- Carries a portable stereo of up to 9.5 kg in one hand, and folds flat behind its deck.
- Datum: middle of the pivot axis, handle folded; y rearward, z up; mm.
- Pivots: notches 8.4 wide in the cabinet's side walls, which lie between x = ±203.3 and ±205.8. Posts close them from below, 4.1 under the axis.
- Slots for the sides: out to x = ±221, floor at z -9.3, front wall at y -9.5.
- Deck: its back ends at y 140.5; the folded handle passes behind it.
- Highest point of the set: z 81. A hand needs 50 above it when the handle is up.
- Load: 190 N upward at the middle of the grip, from jerks.
- Used outdoors, stored at up to 70 °C; 100,000 a year.

The handle is a U-shaped channel in ABS with 3 mm walls, moulded with the parting line through its pins. A channel cools evenly where a solid bar would sink, and zigzag ribs inside it resist twisting.

The grip starts 144.5 mm from the axis, 4 behind the deck. Upright, that leaves 144.5 - 81 = 63 mm for the hand. It is 18.5 x 18 mm. A 190 N pull at the middle of the 428 mm span gives 190 x 428 / 4 = 20,300 N mm, and with a section modulus of about 710 mm³ some 29 MPa. ABS yields near 40, so this is the place to test.

The pins are 8 mm thick and 6 long, and reach through the side walls. They are slotted from below to avoid a thick lump. Under load the grip bows and draws the legs inward, which keeps the pins in their notches.

The legs end in a 9 mm radius round the axis, so they turn in the slot and stop on its front wall just past upright.

CAD program (FreeCAD, mm):

```python
"""Handle."""

from math import radians, sqrt, tan
import FreeCAD as App
import Part
from FreeCAD import Vector

SIDES = (1, -1)

PIVOT_Y = 156.5
PIVOT_D = 8
LEG = (208, 220)
GRIP = (301, 319.5)
HANDLE_R = 9
HANDLE_WALL = 3


def outline(z, inset):
    """The closed outline of the legs and the grip, about the pivot."""
    x0, x1 = LEG[0] + inset, LEG[1] - inset
    y0, y1 = GRIP[0] - PIVOT_Y + inset, GRIP[1] - PIVOT_Y - inset
    inner, outer, end = 8 + inset, 14 - inset, inset - 20
    points = [
        Vector(x, y, z)
        for x, y in (
            (x0, end),
            (x1, end),
            (x1, y1 - outer),
            (x1 - outer, y1),
            (outer - x1, y1),
            (-x1, y1 - outer),
            (-x1, end),
            (-x0, end),
            (-x0, y0 - inner),
            (inner - x0, y0),
            (x0 - inner, y0),
            (x0, y0 - inner),
        )
    ]
    # middles of the corner arcs, by the index of the point each arc starts from
    k = 1 - sqrt(0.5)
    middles = {
        2: Vector(x1 - k * outer, y1 - k * outer, z),
        4: Vector(k * outer - x1, y1 - k * outer, z),
        8: Vector(k * inner - x0, y0 - k * inner, z),
        10: Vector(x0 - k * inner, y0 - k * inner, z),
    }
    edges = []
    for i, (a, b) in enumerate(zip(points, points[1:] + points[:1])):
        curve = Part.Arc(a, middles[i], b) if i in middles else Part.LineSegment(a, b)
        edges.append(curve.toShape())
    return Part.Wire(edges)


def taper(a, b, draft=1, inset=0):
    """A drafted prism, full size at a and narrowing toward b."""
    base = outline(a, inset)
    end = outline(b, inset + abs(b - a) * tan(radians(draft)))
    return Part.makeLoft([base, end], True, True)


def slot(start, end, width, z):
    """A round-ended outline about the line from start to end."""
    a, b = Vector(*start, z), Vector(*end, z)
    along = (b - a).normalize() * (width / 2)
    across = Vector(-along.y, along.x, 0)
    return Part.Wire(
        [
            Part.LineSegment(a + across, b + across).toShape(),
            Part.Arc(b + across, b + along, b - across).toShape(),
            Part.LineSegment(b - across, a - across).toShape(),
            Part.Arc(a - across, a - along, a + across).toShape(),
        ]
    )


def rib(start, end, width, tip, root, draft=0.6):
    """A round-ended rib, widening from tip to root."""
    growth = 2 * abs(root - tip) * tan(radians(draft))
    return Part.makeLoft([slot(start, end, width, tip), slot(start, end, width + growth, root)], True, True)


(x0, x1), r = LEG, HANDLE_R

# Built about its pivot, lying folded.
handle = taper(0, r)
rim = [e for e in handle.Edges if e.CenterOfMass.z > r - 0.01 and e.CenterOfMass.y > -15]
handle = handle.makeFillet(2.5, rim).fuse(taper(0, -r))
handle = handle.cut(taper(-r - 1, r - HANDLE_WALL, 1, HANDLE_WALL - 0.2))

# round leg ends, open between the walls
barrel = Part.makeCylinder(r, 460, Vector(-230, 0, 0), Vector(1, 0, 0))
handle = handle.cut(Part.makeBox(460, 30, 24, Vector(-230, -30, -12)).cut(barrel))
opening = x1 - x0 - 2 * HANDLE_WALL
for s in SIDES:
    handle = handle.cut(Part.makeBox(opening, 11, 24, Vector(s * (x0 + x1) / 2 - opening / 2, -12, -12)))

handle = handle.fuse([rib((s * (x0 + 1.5), 0), (s * (x1 - 1.5), 0), 1.6, 2 - r, r - 1) for s in SIDES])
grip = [(20 * k, GRIP[k % 2] - PIVOT_Y + (1.3, -1.3)[k % 2]) for k in range(-10, 11)]  # zigzag ribs against twisting
legs = [[(s * (LEG[k % 2] + (1.3, -1.3)[k % 2]), 10 * k) for k in range(1, 14)] for s in SIDES]
handle = handle.fuse(
    [rib(a, b, 1.4, 1 - r, r - 1) for zigzag in (grip, *legs) for a, b in zip(zigzag, zigzag[1:])]
)

# pivot pegs and their slots
for s in SIDES:
    handle = handle.fuse(Part.makeCylinder(PIVOT_D / 2, 7, Vector(s * (x0 - 6), 0, 0), Vector(s, 0, 0)))
    handle = handle.cut(rib((s * (x0 - 3.5), 0), (s * (x0 - 1.5), 0), 2.4, 1.5, -5))

result = handle.removeSplitter()
Part.show(result)
```
